A toy kit builds into several models. This small hooked arm belongs to another of them, and in the dinosaur it travels clipped inside a tray in the tail.

- It clips on a split plastic peg, 4.4 mm across, that stands on the tray's floor. Two barbs measure 5 mm across, and their catch is 2.4 mm above the floor.
- Room on the floor, from the peg's axis: 22 mm toward the tail's root, 3.6 mm toward its tip, 4.2 mm to each side at the peg and 6 mm to each side from 10 mm away.
- The hook lies toward the root, at the far end.
- A child clips it on and off by hand, so it should not rely on the short peg alone to give.
- 200,000 a year. It carries only its own weight here.

The peg is only 2.4 mm tall below its catch and can hardly bend, so the arm has to give as well. I make its end a ring, 6.6 mm across with a 4.4 mm bore, and cut it through with a 1 mm slit. The ring then opens as the 5 mm barbs pass.

Thickness is 2.4 mm, which fills the height under the catch and stops rattling. The shank is 4 mm wide and ends in the hook, 21.6 mm from the peg. That leaves 0.4 mm to the end of the tray.

It is a flat ABS moulding, parted on its lower face and gated at the ring. A pocket in that face, 9.2 x 1.8 mm and 1.2 mm deep, thins the shank so that it cools more evenly.

CAD program (CadQuery, mm):

```python
"""Tail link."""

import math
import cadquery as cq

STOUT_WALL = 1.2
DRAFT = 1.0  # degrees, on walls
CORE_DRAFT = 0.6  # degrees, on ribs, bosses and cores
LEAD_IN = 0.3  # chamfers
PEG_D = 4.4
PEG_SLIT = 1.0
LINK_RING_D = 6.6
LINK_THICKNESS = 2.4
LINK = [(0, 2), (-19, 2, 2), (-21.8, -0.6, 0.5), (-19.4, -3.2, 0.5), (-16.6, -0.6, 1), (-15.2, -1.6, 0.8), (-16.8, -4.8, 0.4), (-15.4, -5.6, 0.4), (-13.2, -2), (0, -2)]
LINK_POCKET = (-13, -0.9, -3.8, 0.9)


def polar(radius, angle, about=(0, 0)):
    return about[0] + radius * math.cos(math.radians(angle)), about[1] + radius * math.sin(math.radians(angle))


def bearing(a, b):
    """The direction from a to b, in degrees."""
    return math.degrees(math.atan2(b[1] - a[1], b[0] - a[0]))


def rectangle(x0, y0, x1, y1, *radius):
    return [(x0, y0, *radius), (x1, y0, *radius), (x1, y1, *radius), (x0, y1, *radius)]


def inset(corners, by):
    """The outline moved inward, as the inside of a wall."""
    moved = []
    for before, corner, after in zip(corners[-1:] + corners[:-1], corners, corners[1:] + corners[:1]):
        bend = (bearing(corner, after) - bearing(before, corner) + 180) % 360 - 180
        point = polar(by / math.cos(math.radians(bend / 2)), bearing(before, corner) + bend / 2 + 90, corner)
        moved.append((*point, *(max(r - math.copysign(1, bend) * by, 0.25) for r in corner[2:])))
    return moved


def outline(corners, z):
    wire = cq.Wire.makePolygon([cq.Vector(c[0], c[1], z) for c in corners], close=True)
    for x, y, radius in (c for c in corners if len(c) == 3):
        corner = min(wire.Vertices(), key=lambda v: math.hypot(v.X - x, v.Y - y))
        wire = wire.fillet2D(radius, [corner])
    return wire


def prism(corners, z0, z1, draft):
    """An outline at z0, carried to z1 and narrowing on the way by its draft."""
    narrowed = inset(corners, abs(z1 - z0) * math.tan(math.radians(draft)))
    return cq.Workplane(obj=cq.Solid.makeLoft([outline(corners, z0), outline(narrowed, z1)], True))


def taper(length, draft=CORE_DRAFT):
    """What a diameter loses to draft."""
    return 2 * abs(length) * math.tan(math.radians(draft))


def turned(steps):
    """A round feature through (diameter, z) steps."""
    profile = [(0, steps[0][1]), *((d / 2, z) for d, z in steps), (0, steps[-1][1])]
    return cq.Workplane("XZ").polyline(profile).close().revolve(360, (0, 0), (0, 1))


ring = turned([(LINK_RING_D + taper(LINK_THICKNESS), 0), (LINK_RING_D, LINK_THICKNESS)])
pocket = prism(rectangle(*LINK_POCKET, 0.6), 0, LINK_THICKNESS - STOUT_WALL, DRAFT)
bore = turned([(PEG_D + 2 * LEAD_IN, 0), (PEG_D, LEAD_IN), (PEG_D, LINK_THICKNESS)])
slit = cq.Workplane().box(LINK_RING_D, PEG_SLIT, LINK_THICKNESS, centered=(False, True, False))

link = (
    prism(LINK, 0, LINK_THICKNESS, DRAFT)
    .union(ring)
    .cut(pocket)
    .cut(bore)
    .cut(slit)  # slit, so that the ring springs
)

result = link
```
